- Joins a mower's blade disc to the shaft of its motor, which points straight down.
- Datum: lower end of the shaft, mm upward.
- Shaft: 8 across, with a flat 3 from its centre from 0 to 16, and an M4 thread in its end. A 12 mm washer can be screwed there.
- Blade disc: plastic, 3 thick, between 2 and 5. Centre hole 14.2; three holes for M4 x 10 screws from below on a 24 circle.
- A fixed round seal boss, 27.5 across, surrounds the shaft above 15.5. Grass and water must be kept from it.
- A fixed casting lies above 20, and four screw heads hang to 17.8 outside a circle of 37.
- 3,000 rpm; 0.25 N m, 0.5 at peak. The disc must run true and must not drop if a screw loosens.
- Wet clippings.
- 10,000 a year.

Running true at 3,000 rpm matters more than strength here, so the hub is turned: bore, pilot and seat are machined round one axis. Aluminium 6061 keeps the spinning mass low, and anodising protects it from wet grass.

The bore is 8.02 mm. A pilot of 14 mm centres the disc and reaches down to the shaft's end, so the end washer bears on it and catches the hub if all else loosens. The flange is 40 mm across and 9 mm thick, which gives the three M4 screws 7 mm of thread.

An M5 set screw enters halfway up the flange, between two of those threads, and presses on the shaft's flat. Its push points at the axis, so it holds the torque only by the half width of its 3.5 mm point: at 0.5 N m and 1.75 mm that takes about 290 N, which a tightened M5 screw gives with ease.

On top a rim 3 mm high, 30 mm inside, laps 1.5 mm over the seal boss without touching. It throws water outward before it reaches the seal. At 34 mm across its top it passes inside the screw heads.

CAD program (build123d, mm):

```python
"""Disc hub. The lower end of the shaft, the brief's datum, lies at Z = 51; the shaft's flat faces +X."""

from math import radians, tan
from build123d import *

WALL = 3
MOTOR_SHAFT_D = 8
DISC_Z = 53
DISC_PCD = 24
HUB_D, HUB_T, HUB_PILOT_D, HUB_FOOT, FLINGER_IN, FLINGER_OUT, FLINGER_H = 40, 9, 14, 51, 30, 34, 3
HUB_Z = DISC_Z + WALL


def slope(angle):
    return tan(radians(angle))


def pin(d, z0, z1, draft=0.0):
    """A round boss or core about Z, d across at z0, that narrows by its draft on the way to z1."""
    way = Plane((0, 0, z0), x_dir=(1, 0, 0), z_dir=(0, 0, 1 if z1 > z0 else -1))
    if not draft:
        return Solid.make_cylinder(d / 2, abs(z1 - z0), way)
    return Solid.make_cone(d / 2, d / 2 - abs(z1 - z0) * slope(draft), abs(z1 - z0), way)


def outline(corners):
    """A face in XY through corners (x, y) or (x, y, radius)."""
    clockwise = sum(a[0] * b[1] - a[1] * b[0] for a, b in zip(corners, [*corners[1:], corners[0]])) < 0
    face = Face(Wire.make_polygon([c[:2] for c in (corners[::-1] if clockwise else corners)]))
    for x, y, r in (c for c in corners if len(c) > 2 and c[2]):
        face = face.fillet_2d(r, [face.vertices().sort_by_distance((x, y, 0))[0]])
    return face


def turned(corners):
    """A half section (r, z), turned about Z."""
    return Solid.revolve(Plane.XZ * outline(corners), 360, Axis.Z)


r, top, bore = HUB_D / 2, HUB_Z + HUB_T, MOTOR_SHAFT_D / 2 + 0.01
with BuildPart() as hub:
    add(turned([(bore, HUB_FOOT), (HUB_PILOT_D / 2 - 0.5, HUB_FOOT), (HUB_PILOT_D / 2, HUB_FOOT + 0.5), (HUB_PILOT_D / 2, HUB_Z), (r, HUB_Z), (r, top), (FLINGER_OUT / 2, top + FLINGER_H),
                (FLINGER_IN / 2, top + FLINGER_H), (FLINGER_IN / 2, top), (bore + 0.4, top), (bore, top - 0.4)]))
    with PolarLocations(DISC_PCD / 2, 3, 60):  # M4
        add(pin(4, HUB_Z, top), mode=Mode.SUBTRACT)
    add(Plane.YZ * Pos(0, HUB_Z + HUB_T / 2) * pin(5, 0, r), mode=Mode.SUBTRACT)  # M5

result = hub.part
```
